This part carries one end of a litter drum and turns it. Datum: the drum's axis at the tower's inner face; w outward, angles at home. It runs in a fixed bush with a bore of 64.5 mm at w = 12, narrowing 0.6° a side inward, whose end face is at w = 11.5. A removable sleeve keys it to the drum: 57.7 mm at w = 15, widening 0.6° a side inward, with keyways for 3.2 mm keys at 90°, 220° and 320°. The sleeve's barbs catch at w = 15.1. A 14-tooth, module 2 steel gear drives it from 86.45 mm away at 285°. Range: 30° anticlockwise, 180° clockwise. Fixed posts, 10 mm across, stand 54 mm out at 191° and 319°, up to w = 9.5, to stop it 2° beyond. Switches at 0°, 47 and 59 mm out, sense 6 x 3 mm magnets at home and after 178°. Loads: 28 N m held, 163 N radial. 40,000 a year.

Bearing, wheel, stop and magnet seats must keep their angles to each other, so they are one moulding. Glass-filled nylon is stiff enough for the teeth.

The wheel has the pitch of 72 teeth, but only 47 are cut. They cover 230°, against 214° of travel with overrun. The held torque puts 28 / 0.072 = 389 N on the teeth. At 8 mm width that is about 57 MPa if one tooth takes it all.

The journal is 64 mm at its root and tapers with the bush, with 0.5 mm of play. Its conical bore carries the three keys, unevenly spaced, so that the drum fits at one angle only. Both ends of the drum have the same keys, seen from outside, so they do not keep it from going in end for end, wherever the keys lie. A switch in the other tower shows that: at home it senses a magnet in the drum only when the drum is the right way round. A 3 mm web ends at w = 15, where the sleeve's barbs catch.

A 7 mm hollow lug, 54 mm out, meets the posts. The magnets sit in bosses on the web, one 47 mm out at 0° and the other 59 mm out at 178°, so each passes its own switch.

The model, in FreeCAD:

```python
"""Drive hub. Hub and toothed sector in one. Just past either end of the range its lug meets a post, and the motor stalls at its current limit."""

import math
import FreeCAD as App
import Part
from FreeCAD import Vector

WALL = 3  # thickness of the web
WALL_R = WALL / 2
ROOT_R = 0.5
DRAFT = 0.7
PLAY = 0.3
DUMP_ANGLE = 178
GAP = 3
JOURNAL_D = 64
HUB_BORE = 58
HUB_W = 15
FIT_DRAFT = 0.6
KEY_W, KEY_ANGLES = 3.2, (90, 220, 320)
SLEEVE_T = 2.3
MODULE = 2
WHEEL_TEETH = 72
SECTOR_TEETH = 47
BACKLASH = 0.5
WHEEL_W = (9.5, 17.5)
SECTOR_START = 245
LUG_R = 54
LUG_ANGLE = 150
LUG_D = 7
POST_W = 19
MAGNET, HALL_RADII = (6, 3), (47, 59)


def sin(degrees):
    return math.sin(math.radians(degrees))


def cos(degrees):
    return math.cos(math.radians(degrees))


def tan(degrees):
    return math.tan(math.radians(degrees))


def polar(radius, angle):
    return Vector(radius * cos(angle), radius * sin(angle), 0)


KEYWAYS = [App.Placement(polar(HUB_BORE / 2, a), App.Rotation(Vector(0, 0, 1), a)) for a in KEY_ANGLES]
WHEEL_MAGNETS = [polar(HALL_RADII[0], 0), polar(HALL_RADII[1], DUMP_ANGLE)]


def taper(d, z0, z1, draft=DRAFT, at=Vector(0, 0, 0)):
    """A round boss or pin, d across at z0, that widens by draft a side on its way to z1."""
    base, way, length = at + Vector(0, 0, z0), Vector(0, 0, z1 - z0), abs(z1 - z0)
    if draft:
        return Part.makeCone(d / 2, d / 2 + length * tan(draft), length, base, way)
    return Part.makeCylinder(d / 2, length, base, way)


def rectangle(w, h, z):
    corners = [(-w / 2, -h / 2), (w / 2, -h / 2), (w / 2, h / 2), (-w / 2, h / 2), (-w / 2, -h / 2)]
    return Part.makePolygon([Vector(x, y, z) for x, y in corners])


def pad(w, h, z0, z1, draft=DRAFT):
    """A rib or pocket, w by h at z0, that widens by draft a side on its way to z1."""
    grow = 2 * abs(z1 - z0) * tan(draft)
    return Part.makeLoft([rectangle(w, h, z0), rectangle(w + grow, h + grow, z1)], True, True)


def circles(piece, d, z):
    """A piece's round edges of about that diameter at a height."""
    return [e for e in piece.Edges if isinstance(e.Curve, Part.Circle)
            and abs(2 * e.Curve.Radius - d) < 1 and abs(e.Curve.Center.z - z) < 0.2]


def bore_at(w):
    """The sleeve's seat, which runs as one cone through drum and hub."""
    return HUB_BORE + 2 * (HUB_W - w) * tan(FIT_DRAFT)


def keyed_bore(w0, w1):
    """The sleeve's seat between two depths, with three keys spaced so that it goes in one way only"""
    seat = taper(bore_at(w1), w1, w0, FIT_DRAFT)
    key = pad(2 * SLEEVE_T, KEY_W, w0 - 1, w1 + 1, FIT_DRAFT)
    for keyway in KEYWAYS:
        seat = seat.cut(key.transformed(keyway.toMatrix()))
    return seat


WEB_D = MODULE * (WHEEL_TEETH - 2.5) - 2 * WALL


def arc(start, middle, end):
    return Part.Arc(start, middle, end).toShape()


def tangent_arc(start, tangent, end):
    """An arc between two points that leaves the first along a unit tangent."""
    chord = end - start
    bisector = tangent + chord * (1 / chord.Length)
    return arc(start, start + bisector * (chord.Length / bisector.dot(bisector)), end)


def gear_outline(module, teeth, backlash, first, count=None):
    """Involute teeth of 20 degrees, the first at that angle; where teeth are left out the root circle runs on."""
    pitch, count = module * teeth / 2, count or teeth
    base, root, tip = pitch * cos(20), pitch - 1.35 * module, pitch + module

    def half_angle(r):
        pressure = math.acos(min(1, base / r))
        return math.degrees((math.pi * module - backlash) / 4 / pitch + tan(20) - math.radians(20) - math.tan(pressure) + pressure)

    start = max(base, root + 0.3 * module)
    radii = [start + (tip - start) * k / 4 for k in range(5)]
    foot = half_angle(start) + math.degrees(0.2 * module / root)

    def side(a, way):
        """The root arc and the flank on one side of a tooth."""
        points = [polar(r, a + way * half_angle(r)) for r in radii]
        curve = Part.BSplineCurve()
        curve.interpolate(points)
        flank = curve.toShape()
        inward = flank.tangentAt(flank.FirstParameter) * -1
        return tangent_arc(points[0], inward, polar(root, a + way * foot)), flank

    edges = []
    for k in range(count):
        a, following = first + 360 * k / teeth, first + 360 * ((k + 1) if k + 1 < count else teeth) / teeth
        foot_in, flank_in = side(a, -1)
        foot_out, flank_out = side(a, 1)
        top = arc(polar(tip, a - half_angle(tip)), polar(tip, a), polar(tip, a + half_angle(tip)))
        bottom = arc(polar(root, a + foot), polar(root, (a + following) / 2), polar(root, following - foot))
        edges += [foot_in, flank_in, top, flank_out, foot_out, bottom]
    return Part.Face(Part.Wire(edges))


def hub(web):
    piece = web.fuse(taper(JOURNAL_D, HUB_W - WALL, PLAY - GAP, -FIT_DRAFT)).removeSplitter()
    piece = piece.makeFillet(WALL_R, circles(piece, JOURNAL_D, HUB_W - WALL))
    piece = piece.makeChamfer(0.6, circles(piece, JOURNAL_D, PLAY - GAP))
    piece = piece.cut(keyed_bore(-GAP, HUB_W + 0.5))
    return piece.cut(taper(bore_at(-GAP) + 1.6, -GAP, 1 - GAP, -45))


outline = gear_outline(MODULE, WHEEL_TEETH, BACKLASH, SECTOR_START, SECTOR_TEETH)
wheel = outline.translated(Vector(0, 0, WHEEL_W[0])).extrude(Vector(0, 0, WHEEL_W[1] - WHEEL_W[0]))
wheel = wheel.cut(taper(WEB_D, HUB_W - WALL, 0))
wheel = wheel.cut(taper(WEB_D, HUB_W, POST_W))
wheel = wheel.makeFillet(WALL_R, circles(wheel, WEB_D, HUB_W - WALL) + circles(wheel, WEB_D, HUB_W))

for spot in WHEEL_MAGNETS:
    wheel = wheel.fuse(taper(MAGNET[0] + 4, HUB_W - MAGNET[1] - 1.5, HUB_W - 1, at=spot)).removeSplitter()
    wheel = wheel.cut(taper(MAGNET[0] + 0.2, HUB_W - MAGNET[1], HUB_W, 0, at=spot))

lug = polar(LUG_R, LUG_ANGLE)
wheel = wheel.fuse(taper(LUG_D, WALL + 2, HUB_W - 1, at=lug)).removeSplitter()
lug_root = [e for e in circles(wheel, LUG_D, HUB_W - WALL)
            if math.hypot(e.Curve.Center.x - lug.x, e.Curve.Center.y - lug.y) < 0.1]
wheel = wheel.makeFillet(ROOT_R, lug_root)
wheel = wheel.cut(taper(LUG_D / 2, WALL + 1, HUB_W - WALL, -DRAFT, at=lug))

result = hub(wheel)
Part.show(result)
```
